The power board, autopilot and computer of a survey drone should lift out as one unit, and this is what they're mounted on. We make 60 aircraft a year.

Datum: the centre of the power board, x forward. The board is 84 × 64 mm, with 3.2 mm holes at x = ±38, y = ±28. A computer, 40 × 55 × 8 mm, hangs underneath at x = 14; its M3 threads are 16 mm fore and aft of that, at y = ±23.

In the pod, two posts with M3 threads stand at x = 51, y = ±11. At the tail are two clips at y = ±20, open forward, level with the posts' tops. Each is 9.3 mm wide and 5.5 mm high, from x = -43.3 back to -49.5. No tool reaches them.

The payload of 350 g presses with 17 N at 5 g. The propeller shakes at 77 and 153 Hz, and the autopilot above dislikes rattle. The hatch is 94 mm wide at most.

With the tail out of reach, only the front can be screwed. So two ears, 6 mm long and 9 mm wide, slide aft into the clips, and a tongue 34 mm wide reaches forward to the posts for two screws.

Play in the clips would rattle. Each ear has a 3 mm hole for a push-in silicone bumper 3 mm high. Sled and bumper together stand 6 mm in a 5.5 mm clip, so the bumper is squeezed by 0.5 mm and holds the ear down. Plywood sold as 3 mm can be 0.4 mm thinner, which would leave a squeeze of only 0.1 mm, so the sheet must measure 2.9 to 3.2 mm before it is cut. I estimate that the loaded sled then rings at about 220 Hz, above both propeller frequencies; that is to be tested.

The part is flat, so 3 mm plywood cut by laser does it: light, stiff and with no tooling. The main plate is 86 × 66 mm, 1 mm larger than the board all round, and passes the hatch. The holes for the computer and the posts are countersunk afterwards, so those heads lie flush.

The model, in CadQuery:

```python
"""Avionics sled. The ears on its tail are clamped in two clips; with the two screws in its tongue out, it leaves through the front hatch with all its boards.
Here x counts from the wing's leading edge, so the power board's centre, the brief's datum, lies at x = -84."""

import cadquery as cq

M3_CLEAR, M3_SINK = 3.4, 6.72  # for ISO 10642 heads
TRAY_T = 3
SLED_RIM, SLED_TONGUE, SLED_SCREWS, SLED_CLIP_Y = 1, (-27, 34), [(-33, y) for y in (-11, 11)], 20  # avionics sled; its tongue's end and width
SLED_EAR = (6, 9)
BUMPER_STEM = 3
BOARD_X = -84
BOARD_L = 84
BOARD_W = 64
BOARD_HOLES, BOARD_HOLE = [(x, y) for x in (-38, 38) for y in (-28, 28)], 3.2
COMPUTER_X = -70
COMPUTER_HOLES = [(x, y) for x in (-16, 16) for y in (-23, 23)]
SIDES = (1, -1)  # left, right
SLED_END = BOARD_X - BOARD_L / 2 - SLED_RIM
BUMPERS = [(SLED_END - SLED_EAR[0] / 2, side * SLED_CLIP_Y) for side in SIDES]


def sled_sunk_holes():
    return SLED_SCREWS + [(COMPUTER_X + x, y) for x, y in COMPUTER_HOLES]


def rounded_plate(x, y, length, width, radius):
    return (
        cq.Workplane("XY", origin=(x, y, 0))
        .box(length, width, TRAY_T, centered=(True, True, False))
        .edges("|Z")
        .fillet(radius)
    )


end, wide = SLED_TONGUE
sled = rounded_plate(BOARD_X, 0, BOARD_L + 2 * SLED_RIM, BOARD_W + 2 * SLED_RIM, 5)
sled = sled.union(rounded_plate(end - 15, 0, 30, wide, 4))
for _, y in BUMPERS:
    sled = sled.union(rounded_plate(SLED_END, y, 2 * SLED_EAR[0], SLED_EAR[1], 2))

sled = (
    sled.faces(">Z")
    .workplane(origin=(0, 0, TRAY_T))
    .pushPoints([(BOARD_X + x, y) for x, y in BOARD_HOLES])
    .hole(BOARD_HOLE)
    .pushPoints(BUMPERS)
    .hole(BUMPER_STEM)
    .pushPoints(sled_sunk_holes())
    .cskHole(M3_CLEAR, M3_SINK, 90)
)

result = sled
```
